Under each motor pod of a sprayer hangs a 15 mm tube with a nozzle at its end, and this part fixes the tube to the pod. The pod's flat underside is the datum. It has four M3 threads, 14.5 mm from the tube's axis and 90° apart, two of them in line with the arm. The tube starts at the underside and has a 3 mm cross pin 29.5 mm below it, square to the arm, that sets the nozzle's direction. A hose leaves the tube's side, so the tube must stay bare from 60 mm down. Tube and nozzle weigh about 0.1 kg, reach 259 mm down and shake with the rotor, in constant spray. Yearly need: 4,000.

Glass-filled nylon, PA6-GF30, stands up to wet and vibration and moulds flange and barrel as one piece. The flange is 38 mm across and 4.5 mm thick, and has 4.5 mm of plastic outside the screws' centres. The barrel ends 49 mm below the pod, clear of the hose, and holds the tube over more than three diameters, which keeps the long nozzle from rocking. Its wall is about 2.4 mm all the way down, so it cools evenly, and a cone leads it into the flange. The bore narrows from 16 mm at the pod to 15.08 mm at the lower end: that is draft for the core, centres the tube at its exit and leaves room for adhesive above. The pin's hole is drilled after moulding, at 2.9 mm, so the 3 mm pin presses in.

The model, in build123d:

```python
"""Rod socket."""

from build123d import *

CLEAR = {3: 3.4, 4: 4.5, 5: 5.5}
POD_BOTTOM = -23.5
SOCKET_SCREWS = [(-14.5, 0), (14.5, 0), (0, -14.5), (0, 14.5)]
ROD_D = 15
ROD_SOCKET, ROD_FLANGE = (20, 49), (38, 4.5)
ROD_PIN = (3, 20)
ROD_PIN_Z = -53


def facing(at, way):
    """A place whose z axis points that way; a drilled hole runs along it."""
    return Plane(at, z_dir=way).location


def outline(corners, plane=Plane.XY, radius=0):
    with BuildSketch(plane) as sketch:
        Polygon(*corners, align=None)
        if radius:
            fillet(sketch.vertices(), radius)
    return sketch.sketch


def discs(d, plane=Plane.XY, at=((0, 0),)):
    with BuildSketch(plane) as sketch:
        with Locations(*at):
            Circle(d / 2)
    return sketch.sketch


def turn(profile, axis="Z", mode=Mode.ADD):
    """Revolves a profile of (radius, place along the axis)."""
    plane, line = {"Z": (Plane.XZ, Axis.Z), "X": (Plane.YX, Axis.X)}[axis]
    revolve(outline(profile, plane), line, mode=mode)


def hole(at, along, d, depth, **more):
    """A drilled hole; more: flat bottom (angle=180), ream, tap and tap_depth."""
    return {"at": tuple(at), "along": tuple(along), "d": d, "depth": depth, **more}


def drill(holes):
    cuts = []
    for h in holes:
        r, depth = h.get("ream", h["d"]) / 2, h["depth"]
        point = 0 if h.get("angle") == 180 else 0.6 * r
        mouth = [(h["tap"] / 2, 0), (h["tap"] / 2, h["tap_depth"]), (r, h["tap_depth"])] if "tap" in h else [(r, 0)]
        cuts.append(facing(h["at"], h["along"]) * turned([(0, 0), *mouth, (r, depth), (0, depth + point)]))
    add(cuts, mode=Mode.SUBTRACT)


def turned(profile, axis="Z"):
    with BuildPart() as part:
        turn(profile, axis)
    return part.part


def rod_socket_moulding():
    (d, length), (flange_d, flange) = ROD_SOCKET, ROD_FLANGE
    with BuildPart() as part:
        turn([(ROD_D / 2 + 0.5, 0), (flange_d / 2, 0), (flange_d / 2, -flange), (d / 2 + 1.2, -flange), (d / 2 + 0.4, -flange - 1), (d / 2 - 0.1, -length), (ROD_D / 2 + 0.04, -length)])
        extrude(discs(CLEAR[3], at=SOCKET_SCREWS), -flange, mode=Mode.SUBTRACT)
    return part.part


ROD_SOCKET_HOLES = [hole((0, ROD_SOCKET[0] / 2 + 0.2, ROD_PIN_Z - POD_BOTTOM), (0, -1, 0), ROD_PIN[0] - 0.1, ROD_SOCKET[0] + 2)]

with BuildPart() as part:
    add(rod_socket_moulding())
    drill(ROD_SOCKET_HOLES)

result = part.part
```
